Between samples, a 3 mm needle is lowered into a small well and washed with solvents, then dried with air. The well is yours.

Zero is the top of its bracket, a 2 mm plate with a 16.3 mm hole on the needle's axis.
- The needle's tip comes down to 46 mm below zero.
- A flat silicone pad, 10 mm across with a 5 mm hole, lands at 15 mm above zero and presses with 9 to 19 N. It must seal against 1 bar.
- Liquid leaving the needle's tip must drain at once. None may stand in the well.
- A second line, from the front, washes at least 50 mm of the needle's outside.
- Both lines are 3 mm tube in M6 push-in fittings with face seals, 9 mm across flats.
- A drip tray lies 97 mm below zero.

Any common laboratory solvent may pass. 300 a year.

Unknown solvents and a sealing face in one piece point to PTFE, turned from rod.

The well is 6 mm across, which leaves 1.5 mm around the needle for the wash to run down. Its mouth opens to 7 mm to guide the tip. The floor lies 49 mm below the bracket's top, 3 mm under the tip. It is a funnel into a 5 mm drain, so there is no ledge for liquid to stand on. The drain's M6 thread is at the very bottom.

The side port enters 8 mm above the bracket, which is 54 mm above the tip. A milled flat, 11 mm across, gives its fitting a sealing face.

The head is 26 mm across, so the side thread has enough wall. The pad touches it on a ring from 7 to 10 mm, 40 mm², and 19 N make 0.48 MPa there, which is low for PTFE. Below the head an M16 x 1.5 thread, down to 14 mm, takes a nut under the bracket. The thread starts below the plate, and the 14 mm neck above it has 1.15 mm of play all round in the 16.3 mm hole. Off centre by that much, the well would leave 0.35 mm on one side of the needle, and as little of its face under the pad's edge. So it must be centred on the needle before the nut is tightened.

The part in CadQuery (millimetres):

```python
"""Rinse pot. A well that drains through its funnel floor. What leaves the needle falls straight to waste; fresh solvent, then dry air, come in by the side port under the pad and run down the needle's outside."""

import math
import cadquery as cq

PITCH = {2.5: 0.45, 3: 0.5, 4: 0.7, 5: 0.8, 6: 1, 8: 1.25, 12: 1.75, 16: 2}
PORT_THREAD = 6
PORT_TAPPED = 8
POT_TOP, POT_D, POT_SEAT_Z, POT_BOTTOM, POT_BORE, POT_FLOOR = 185, 26, 170, 108, 6, 121
POT_MOUTH = 7
POT_PORT_Z = 178
POT_PORT_R = 11.5
POT_PORT_FACE = 11
POT_THREAD = 16
POT_THREAD_L = 14
POT_STEM = 14
POT_RELIEF = 3


top, end, floor, r, stem, crest = POT_TOP - POT_SEAT_Z, POT_BOTTOM - POT_SEAT_Z, POT_FLOOR - POT_SEAT_Z, POT_D / 2, POT_STEM / 2, POT_THREAD / 2
port, core = cq.Workplane("XZ", origin=(0, -POT_PORT_R, POT_PORT_Z - POT_SEAT_Z)), PORT_THREAD - PITCH[PORT_THREAD]

piece = (
    cq.Workplane("XZ")
    .polyline([
        (0, end), (stem - 1, end), (stem, end + 1), (stem, -POT_THREAD_L), (crest, 1 - POT_THREAD_L), (crest, -POT_RELIEF),
        (stem, -POT_RELIEF), (stem, 0), (r, 0), (r, top - 1), (r - 1, top),
        (POT_MOUTH / 2, top), (POT_BORE / 2, top - (POT_MOUTH - POT_BORE) / 2 / math.tan(math.radians(30))),
        (POT_BORE / 2, floor), (0, floor - 0.3 * POT_BORE),
    ])
    .close()
    .revolve(360, (0, 0, 0), (0, 1, 0))
)
piece = piece.faces("<Z").workplane().hole(PORT_THREAD, PORT_TAPPED)
piece = piece.faces("<Z").workplane().hole(core, floor - end)
piece = piece.copyWorkplane(port).circle(POT_PORT_FACE / 2).cutBlind(r)
piece = piece.copyWorkplane(port).hole(PORT_THREAD, PORT_TAPPED)
piece = piece.copyWorkplane(port).hole(core, POT_PORT_R)

result = piece
```
